Please design the beam that hangs a vacuum chamber's lid on its lift. Two run side by side over each lid. Measure along the beam from the lid's middle. The lid has M8 threads, 20 mm deep, at -305 and +305 mm. Two lifting yokes, 40 mm wide and 20 mm thick, are centred at -365 and +485 mm, with their tops level with the lid's. On the beam's line each yoke has a 9 mm hole, and under it, 17 mm below the yoke's top, a guide rod ends with an M8 thread; one joint should hold rod, yoke and beam. A cylinder pushes each yoke up with as much as 754 N, at the highest air pressure of 6 bar, shared by the two beams. At worst the lid sticks to its seal and takes all of that; even then a beam's end may spring by 0.1 mm at most. Room air, up to 50 °C. We build 40 machines a year, so 80 beams.

Lid and yokes offer level seats, so a straight bar is enough. I saw it from 25 x 40 mm flat bar in 6061, drill it and anodise it. It is 365 + 485 + 40 = 890 mm long and ends flush with the yokes.

The bar stands on edge because of the rear overhang. If the lid sticks, each end is pushed up with 377 N, the front one 60 mm and the rear one 180 mm from the nearest lid screw. Taken as clamped there, the rear end springs 377 x 180³ / (3 x 69,000 x 133,000) = 0.08 mm. Laid flat, the same bar would spring 0.20 mm, over the limit.

Four 9 mm holes take M8 screws, with recesses 15 mm wide and 8.5 mm deep for the heads. The outer two screws pass through the yokes into the guide rods. At the rear lid screw, hole and recess leave a section modulus of about 3,300 mm³, so the stress is 377 x 180 / 3,300 = 21 MPa.

The model, in CadQuery:

```python
"""Lid beam."""

import cadquery as cq

CLEARANCE = {3: 3.4, 4: 4.5, 5: 5.5, 6: 6.6, 8: 9, 10: 11}
COUNTERBORE = {3: 6.5, 4: 8, 5: 10, 6: 11, 8: 15, 10: 18}
HEAD_SUNK = 0.5  # a cap screw's head below the face
LIFT_YS = (-365, 485)
BEAM_W = 25
BEAM_H = 40
BEAM_SCREW_Y = 305
YOKE_W = 40

beam = (
    cq.Workplane("XY")
    .center(0, sum(LIFT_YS) / 2)
    .rect(BEAM_W, LIFT_YS[1] - LIFT_YS[0] + YOKE_W)
    .extrude(BEAM_H)
    .faces(">Z")
    .workplane(origin=(0, 0, BEAM_H))
    .pushPoints([(0, y) for y in LIFT_YS + (-BEAM_SCREW_Y, BEAM_SCREW_Y)])
    .cboreHole(CLEARANCE[8], COUNTERBORE[8], 8 + HEAD_SUNK)
)

result = beam
```
